A desk lamp needs a foot that keeps it down while a hand lifts its shade. The lamp's upright stands in a 16 mm round collar on top of the foot, its axis 54 mm from the foot's centre; the collar has an M6 thread 7 mm deep in its underside. The lift turns the lamp about the foot's edge on the collar's side with up to 1.5 N m, and the weight of the other parts resists with about 0.65 N m. A misuse load puts up to 10 N m on the collar. The foot must stay within a 200 mm circle and lie flat on a thin felt pad, with nothing standing proud below. It is used indoors and wiped clean; 20,000 are needed a year.

The foot has to supply at least 0.85 N m by its own weight, and I want a good margin over that. A steel disc of 180 by 7.5 mm weighs 1.49 kg and gives 14.6 N x 0.09 m = 1.3 N m. Steel plate is the cheapest way to buy that weight in a thin shape.

The disc is blanked from 8 mm plate, then faced and turned, which removes the rough sheared edge. The top edge is rounded 1.2 mm; the lower edge is bevelled 1 mm in over 2.5 mm of height.

The collar is held by one M6 screw from below. Its 90 degree countersink, 13.6 mm across, sinks the head and leaves a 4 mm land above the cone. Powder coat protects the steel.

The part in CadQuery (millimetres):

```python
"""Base."""

import cadquery as cq

BASE_D, BASE_T, POST_X = 180, 7.5, 54
BASE_ROUND, BEVEL_W, BEVEL_H = 1.2, 1, 2.5
BASE_HOLE, BASE_SINK = 6.6, 13.6    # seat for an ISO 10642 M6 head

result = (
    cq.Workplane("XZ")
    .polyline([
        (0, 0),
        (BASE_D / 2 - BEVEL_W, 0),
        (BASE_D / 2, BEVEL_H),
        (BASE_D / 2, BASE_T),
        (0, BASE_T),
    ])
    .close()
    .revolve(360, (0, 0, 0), (0, 1, 0))
    .faces(">Z").edges().fillet(BASE_ROUND)
    .faces("<Z").workplane(origin=(POST_X, 0, 0))
    .cskHole(BASE_HOLE, BASE_SINK, 90)
)
```
